- Guides one of two upright rods on which a scrubber's brush deck rises and falls. Both ends also stop the deck.
- Datum: the underside of a 5 mm steel plate stack, with a 20.4 mm hole on the rod's axis. M4 screws from below enter nuts 16 mm ahead of and behind the axis.
- Rod: 13.9 mm, stainless, turned.
- Deck up: its top face must stop 46.5 mm below the datum. An 18 mm washer on the rod's top then stands 40 mm above the datum.
- Deck down: the washer must stop it after 34 mm.
- Load: in a snag, 145 N sideways on the rod, 148 mm below the datum.
- Slow strokes, water and dirt, no grease.
- 3,000 a year.

The stops set the length. The bush hangs 46.5 mm below its seat to meet the deck, and stands 6 mm above it, so the washer lands after 40 - 6 = 34 mm. That makes a bore 52.5 mm long. With 0.12 mm of play, the point of load can swing by only about 0.3 mm.

Acetal runs dry on stainless steel and hardly swells in water. I mould the bush with walls of 2.5 to 3 mm and an oblong flange for the two screws. Draft would narrow so long a bore by 1 mm, so it is moulded undersize, then drilled and reamed to 14.02 mm.

A snag puts 21 N m on the flange. The tube's root sees 21,000 / 597 = 35 MPa. Beside the screw, the 6 mm flange sees 570 N × 6 mm / 144 mm³ = 24 MPa if the snag pulls fore and aft, well under acetal's yield of about 65. Across the robot it is worse: the flange tips on an edge only 12 mm from the line of the screws, each screw holds 145 × 148 / (2 × 12) = 894 N, and the flange sees 894 × 6 / 144 = 37 MPa.

That sets the flange's thickness: at 4 mm it would see 894 × 6 / 64 = 84 MPa, and yield. Acetal also cracks from a notch, so the corner between tube and flange has a radius of 1.5 mm on the underside, which still clears the screw heads. At twice the tube's wall, the flange can hold voids, so the mould is gated there. The thick flange needs a test too.

Two things are asked of the neighbours. The screws must be M4 × 16, not M4 × 12, to pass 6 mm of flange and 5 mm of steel and fill the nuts. The battery lead, which passes close under the left bush, must run 2 mm lower there, together with the wheel's lead beneath it, or the flange presses on it.

CAD program (build123d, mm):

```python
"""Guide bush. Its flange lies under the steel plates at z = 0, the brief's datum. Its two ends stop the deck."""

import math
from build123d import *

DRAFT = 1  # of the flange's edge, degrees
WALL = 3  # of a cover that lies on the steel plates, not of the bush
SEAM_LOW = 156
SHEET = 2
PLATE_TOP = SEAM_LOW - WALL
PLATE_UNDER = PLATE_TOP - SHEET
HOOD_LAND = 101.5
ROD_D = 14
BUSH_D, BUSH_FLANGE, BUSH_PITCH = 20, 6, 32  # a 4 mm flange would yield in a snag
BUSH_ROOT_R = 1.5  # where the tube leaves the flange's underside; it ends short of the screw heads
LIFT_PLATE_T = 3
ADD = Mode.ADD
CUT = Mode.SUBTRACT
Z = Vector(0, 0, 1)


def tan(degrees):
    return math.tan(math.radians(degrees))


def polar(radius, degrees, centre=(0, 0)):
    return centre[0] + radius * math.cos(math.radians(degrees)), centre[1] + radius * math.sin(math.radians(degrees))


def at_z(z):
    return Plane.XY.offset(z)


def outline(points, plane=Plane.XY):
    """A face through corners (u, v), or (u, v, radius) where the corner is rounded."""
    corners = []
    for k, p in enumerate(points):
        here = Vector(p[0], p[1])
        a, b = [(Vector(q[0], q[1]) - here).normalized() for q in (points[k - 1], points[(k + 1) % len(points)])]
        if len(p) > 2 and p[2] > 0:
            half = math.radians(a.get_angle(b)) / 2
            leg = p[2] / math.tan(half)
            corners.append((here + a * leg, here + (a + b).normalized() * (p[2] / math.sin(half) - p[2]), here + b * leg))
        else:
            corners.append((here,))
    edges = []
    for corner, after in zip(corners, corners[1:] + corners[:1]):
        if len(corner) == 3:
            edges.append(Edge.make_three_point_arc(*corner))
        if (after[0] - corner[-1]).length > 1e-6:
            edges.append(Edge.make_line(corner[-1], after[0]))
    return plane * Face(Wire(edges))


def inset(points, by):
    """The corners of an outline whose sides have moved inward; by may list one distance a side."""
    n = len(points)
    by = by if isinstance(by, (list, tuple)) else [by] * n
    turn = math.copysign(1, sum(points[k - 1][0] * p[1] - p[0] * points[k - 1][1] for k, p in enumerate(points)))
    ways = [(Vector(*points[(k + 1) % n][:2]) - Vector(*points[k][:2])).normalized() for k in range(n)]
    moved = []
    for k, p in enumerate(points):
        a, b = ways[k - 1], ways[k]
        cross = a.cross(b).Z
        shift = (a * by[k] - b * by[k - 1]) * (-turn / cross)
        radius = max(p[2] - math.copysign(1, cross) * turn * (by[k] + by[k - 1]) / 2, 0.4) if len(p) > 2 and p[2] > 0 else 0
        moved.append((p[0] + shift.X, p[1] + shift.Y, radius))
    return moved


def oblong(u0, u1, v0, v1, radius=0):
    return [(u0, v0, radius), (u1, v0, radius), (u1, v1, radius), (u0, v1, radius)]


def prism(points, plane, depth, draft=0, mode=ADD):
    """Extrudes an outline along the plane's normal; with draft it narrows on the way."""
    if draft:
        loft([outline(points, plane), outline(inset(points, abs(depth) * tan(draft)), plane.offset(depth))], ruled=True, mode=mode)
    else:
        extrude(outline(points, plane), amount=depth, dir=plane.z_dir, mode=mode)


def rod(start, way, d, length, draft=0):
    plane, tip = Plane(tuple(start), z_dir=way), d / 2 - length * tan(draft)
    return Solid.make_cone(d / 2, tip, length, plane) if draft else Solid.make_cylinder(d / 2, length, plane)


def peg(start, way, d, length, draft=0, mode=ADD):
    """A round boss from start along way; with draft it narrows on the way."""
    add(rod(start, way, d, length, draft), mode=mode)


def bore(start, way, d, length, draft=0):
    peg(start, way, d, length, draft, CUT)


def holes(points, plane, d, depth, mode=CUT):
    add([rod(plane.from_local_coords(p), plane.z_dir, d, depth) for p in points], mode=mode)


def ring_of(count, radius, start=0, centre=(0, 0)):
    return [polar(radius, start + 360 * k / count, centre) for k in range(count)]


def slot(across, high, u=0, v=0):
    return oblong(u - across / 2, u + across / 2, v - high / 2, v + high / 2, min(across, high) / 2 - 0.01)


CLEAR = {3: 3.4, 4: 4.5, 5: 5.5, 6: 6.6, 8: 8.4}  # clearance holes
LIFT_SEAT = PLATE_UNDER - LIFT_PLATE_T
BUSH_BORE = ROD_D + 0.02
BUSH_UP, BUSH_DOWN = PLATE_TOP + 1 - LIFT_SEAT, LIFT_SEAT - HOOD_LAND
reamed = True

with BuildPart() as bush:
    prism(slot(BUSH_D + 4, BUSH_PITCH + 11), at_z(0), -BUSH_FLANGE, DRAFT)
    peg((0, 0, 0), Z, BUSH_D, BUSH_UP, 0.55)
    peg((0, 0, 0), -Z, BUSH_D, BUSH_DOWN, 0.55)
    fillet(bush.edges().filter_by_position(Axis.Z, -BUSH_FLANGE - 0.01, 0.01 - BUSH_FLANGE).sort_by(SortBy.LENGTH)[-1], BUSH_ROOT_R)
    bore((0, 0, -BUSH_DOWN), Z, *((BUSH_BORE, BUSH_UP + BUSH_DOWN) if reamed else (BUSH_BORE - 0.4, BUSH_UP + BUSH_DOWN, 0.55)))
    holes(ring_of(2, BUSH_PITCH / 2, 90), at_z(-BUSH_FLANGE), CLEAR[4], BUSH_FLANGE)

result = bush.part
```
